Please design the outer wall and top of a carrier's right track frame. x is forward, z up from the ground, and depth counts inboard from your outer face. The top surface is at z 410 and meets the inner frame plate at depth 140.

Five 25 mm axles cross at z 111, x -622, -305, 12, 322 and 600, with 10 kN each on this side; pads are welded on round them. Fork tubes of 180 x 80, corners 12, pass at x -446 and 166, z 211. An idler, 270 diameter and 26 wide, turns at (725, 325), depth 74, and can move back 70. Track horns 78 wide reach 35 inside its rim. A grease valve at x 208 points outward, rising 25° from z 325 at depth 74; its cover has M6 screws at (126, 379) and (234, 335). A 5 mm pin at x 161, parallel to the valve, is driven in through the same opening. Keep clear of a 177 mm sprocket radius about (-718, 366). A 12 mm end rib stands at x -521 to -509, inside your wall up to z 360; above that it runs out across the rear ends of wall and top. Muddy work; 100 a year.

Wall and top can be one piece of 8 mm S355, laser-cut and bent once with a 12 mm inside radius. That saves a long corner weld where mud would attack it. Before the pads are counted, an axle presses with 10,000 / (25 × 8) = 50 MPa. The axle holes are reamed in line after welding.

The top needs a way for the idler. A slot 38 wide gives its rim 6 mm each side and runs back to x 520, beyond the idler's furthest position. Ahead of x 690 it widens to 90 for the horns. That leaves only 74 - 45 = 29 mm of the top beside the bend, where the die for 8 mm plate needs about 55 to rest on, so the slot is cut after bending.

The valve's line and the pin's meet the wall near z 358, so the 80 x 44 window is centred at (188, 357) and takes in both. Its upper edge is 410 - 379 = 31 mm below the top surface, again less than the die's 55, so the window too is cut after bending. The cover's screws go into threads in the plate, drilled and tapped then as well. The rear edge slopes away and passes the sprocket's teeth by about 11 mm.

CAD program (build123d, mm):

```python
"""Right side plate. The outer plate of a track frame, bent over at the top into its roof. Its outer face is z = 0; y is up from the ground, and the brief's depth runs toward -z."""

from build123d import *

TRACK_Y = 320
TRACK_T = 46
HORN_OUT = 39
ROLLER_XS = (-622, -305, 12, 322, 600)
ROLLER_D = 130
ROLLER_Z = TRACK_T + ROLLER_D / 2
IDLER_X = 725
IDLER_D = 270
IDLER_RIM = 26
AXLE_HOLE = 25
INNER_Y, INNER_T, SIDE_T, FRAME_GAP = 244, 10, 8, 132
GAP_IN, GAP_OUT = INNER_Y + INNER_T, INNER_Y + INNER_T + FRAME_GAP
SIDE_Y = GAP_OUT + SIDE_T
FRAME_BOTTOM, FRAME_TOP, FRAME_FRONT, FRAME_REAR, SIDE_BEND_R = 115, 410, 782, -521, 12
LOBE_R = 36
RIB_T = 12
POCKET_XS = (-446, 166)
POCKET_Z = 211
POCKET = (180, 80)
POCKET_R = 12
COVER_SCREWS = ((126, 379), (234, 335))
WINDOW_AT, WINDOW = (188, 357), (80, 44)
HORN_SLOT_X = 690
TENSION = 50
RECOIL = 20


def outline(*corners):
    """A closed outline through (u, v) corners; a third number rounds that corner."""
    way = 1 if sum(a[0] * b[1] - a[1] * b[0] for a, b in zip(corners, corners[1:] + corners[:1])) > 0 else -1
    with BuildSketch() as sketch:
        Polygon(*[c[:2] for c in corners[::way]], align=None)
        for u, v, *radius in corners:
            if radius:
                fillet(sketch.vertices().sort_by_distance((u, v, 0))[0], radius[0])
    return sketch.sketch


def bent(corners, t, r):
    """The section of a sheet of thickness t that lies left of the line through corners, bent with inside radius r."""
    points = [Vector(c) for c in corners]
    lefts = [(b - a).normalized().rotate(Axis.Z, 90) for a, b in zip(points, points[1:])]
    near, far = [], []
    for p, a, b in zip(points, lefts[:1] + lefts, lefts + lefts[-1:]):
        q, turn = p + (a + b) * (t / (1 + a.dot(b))), a.cross(b).Z
        radii = ((), ()) if abs(turn) < 1e-9 else ((r + t,), (r,)) if turn > 0 else ((r,), (r + t,))
        near.append((p.X, p.Y, *radii[0]))
        far.append((q.X, q.Y, *radii[1]))
    return outline(*near, *far[::-1])


def drill(points, d, plane=Plane.XY, depth=None):
    """Holes through the piece being built, square to plane; with depth, only that far to either side of it."""
    with BuildSketch(plane) as holes:
        with Locations(*points):
            Circle(d / 2)
    extrude(holes.sketch, amount=depth or 2000, both=True, mode=Mode.SUBTRACT)


AXLES = [(x, ROLLER_Z) for x in ROLLER_XS]
LOBE_Z = ROLLER_Z - LOBE_R
REAR_LOBE = [(-674, 158, 22), (-664, LOBE_Z, 34), (-596, LOBE_Z, 30), (-558, FRAME_BOTTOM, 40)]
FRONT_LOBE = [(538, FRAME_BOTTOM, 30), (578, LOBE_Z, 30), (634, LOBE_Z, 32), (648, 172, 40)]
FRAME_SOLE = [*REAR_LOBE, *[c for x in ROLLER_XS[1:-1] for c in ((x - 66, FRAME_BOTTOM, 40), (x - 22, LOBE_Z, 36), (x + 22, LOBE_Z, 36), (x + 66, FRAME_BOTTOM, 40))],
              *FRONT_LOBE, (FRAME_FRONT, 252, 20)]


def pocket_holes():
    with BuildSketch() as sketch:
        with Locations(*[(x, POCKET_Z + 0.3) for x in POCKET_XS]):  # the pockets lie on their holes' lower edges
            RectangleRounded(POCKET[0] + 0.6, POCKET[1] + 0.6, POCKET_R + 0.3)
    return sketch.sketch


rear = FRAME_REAR + RIB_T
with BuildPart() as plate:
    extrude(Plane.ZY * bent([(0, 0), (0, FRAME_TOP), (GAP_IN - SIDE_Y, FRAME_TOP)], SIDE_T, SIDE_BEND_R), amount=FRAME_FRONT + 10, both=True)
    extrude(outline(*FRAME_SOLE, (FRAME_FRONT, FRAME_TOP), (rear, FRAME_TOP), (rear, 360), (FRAME_REAR, 360), (FRAME_REAR, 325, 20), (-560, 252, 30)),
            amount=SIDE_Y, both=True, mode=Mode.INTERSECT)
    extrude(pocket_holes(), amount=SIDE_T, both=True, mode=Mode.SUBTRACT)
    with BuildSketch():
        with Locations(WINDOW_AT):
            RectangleRounded(*WINDOW, 10)
    extrude(amount=-SIDE_T, mode=Mode.SUBTRACT)
    with BuildSketch(Plane.XZ.offset(-FRAME_TOP)):  # the idler runs in this slot
        with Locations((FRAME_FRONT, TRACK_Y - SIDE_Y)):
            SlotOverall(2 * (FRAME_FRONT - IDLER_X + IDLER_D / 2 + TENSION + RECOIL), IDLER_RIM + 12)
            RectangleRounded(2 * (FRAME_FRONT - HORN_SLOT_X), 2 * HORN_OUT + 12, 10)  # and the track's horns come down through here
    extrude(amount=SIDE_T, mode=Mode.SUBTRACT)
    drill(AXLES, AXLE_HOLE)
    drill(COVER_SCREWS, 6)

result = plate.part
```
